At 24,500 rpm a rotor and four vanes run against this plate, which closes the front of an air motor and carries the rotor's front bearing. 400 a year.

Datum: the running face, square to the axis. The rotor's end stands 0.04 mm off it; the vanes touch it. The plate sits in a 32 mm seat and must hold the bearing true, since the rotor clears its cylinder by only 0.04 mm. The bearing is a 608 (22 mm outside, 7 wide). Its rear side lies 6 mm ahead of the datum, and a ring presses on its outer ring from the front with 1.7 kN. That force must reach the cylinder behind the plate. A collar 10.5 mm across turns between bearing and rotor.

Oily air at up to 6.3 bar leaks along the collar. It must not blow through the bearing, but go sideways into a groove 5 mm wide in the seat, centred 3.9 mm ahead of the datum. A 2.5 mm pin at radius 13.4 keeps the cylinder in line.

The running face asks for a metal that survives a brush with steel, so the plate is phosphor bronze, turned from bar. It is 31.99 mm across and 13 mm long. The outside and the bearing seat are cut in one chucking, which keeps them true to each other.

The 608 sits flush in a 22.01 mm seat and rests on a shoulder that narrows to 18 mm. That touches the outer ring only. The clamp force on this step is 1,700 N / 126 mm² = 13.5 MPa.

Next to the running face the bore is 10.6 mm for 2.5 mm of length, a gap of 0.05 mm round the collar that throttles the leak. Between there and the bearing I leave a room 3.5 mm long, and four radial 2.5 mm holes empty it into the groove. The air then has an easier way out than through the bearing. The pin is pressed into a reamed hole, with 1.15 mm of wall to the bearing seat.

The model, in CadQuery:

```python
"""Front plate. Z = 0 is its front, where the bearing goes in; the running face is at Z = 13."""

from math import cos, radians, sin
import cadquery as cq

PRESS = 0.02
SEAT_PLAY = 0.01  # of an outer ring in its H6 seat
SEAL_PLAY = 0.1  # of a shaft in a gap seal
EDGE = 0.3
B608 = (8, 22, 7)
SHOULDER_608_D = 18
CARTRIDGE_D = 32
CARTRIDGE_PLAY = 0.01  # of plates and cylinder in their seats, which alone centre the rotor in the bore
FRONT_WEB = 6
COLLAR_D = 10.5
DOWEL_D = 2.5
DOWEL_R = 13.4
LEAK_ROOM_L = 3.5
LEAK_HOLES, LEAK_HOLE_D, LEAK_HOLE_Z = 4, 2.5, 9.1
CARTRIDGE_OUT_D = CARTRIDGE_D - CARTRIDGE_PLAY
FRONT_PLATE_L = FRONT_WEB + B608[2]


def polar(radius, angle):
    """A place in the motor; the rotor turns about -Z."""
    return radius * cos(radians(angle)), -radius * sin(radians(angle))


DOWEL_AT = polar(DOWEL_R, 0)
OUT_R = CARTRIDGE_OUT_D / 2
SEAT_R = (B608[1] + SEAT_PLAY) / 2
SEAL_R = (COLLAR_D + SEAL_PLAY) / 2
HALF_SECTION = [
    (SEAT_R + EDGE, 0),
    (SEAT_R, EDGE),
    (SEAT_R, B608[2]),
    (SHOULDER_608_D / 2, B608[2]),
    (SHOULDER_608_D / 2, B608[2] + LEAK_ROOM_L),
    (SEAL_R, B608[2] + LEAK_ROOM_L),
    (SEAL_R, FRONT_PLATE_L),
    (OUT_R - EDGE, FRONT_PLATE_L),
    (OUT_R, FRONT_PLATE_L - EDGE),
    (OUT_R, EDGE),
    (OUT_R - EDGE, 0),
]
LEAK_ANGLES = [(k + 0.5) * 360 / LEAK_HOLES for k in range(LEAK_HOLES)]
LEAK_HOLE_DEPTH = (CARTRIDGE_D - SHOULDER_608_D) / 2 + 1

plate = (
    cq.Workplane("XZ")
    .polyline(HALF_SECTION)
    .close()
    .revolve(360, (0, 0), (0, 1))
    .copyWorkplane(cq.Workplane("XY", origin=(0, 0, FRONT_PLATE_L)))
    .pushPoints([DOWEL_AT])
    .hole(DOWEL_D - PRESS)
)

for angle in LEAK_ANGLES:
    side = cq.Plane(origin=(*polar(CARTRIDGE_D / 2, angle), LEAK_HOLE_Z), xDir=(0, 0, 1), normal=(*polar(1, angle), 0))
    plate = plate.cut(cq.Workplane(side).circle(LEAK_HOLE_D / 2).extrude(-LEAK_HOLE_DEPTH))

result = plate
```
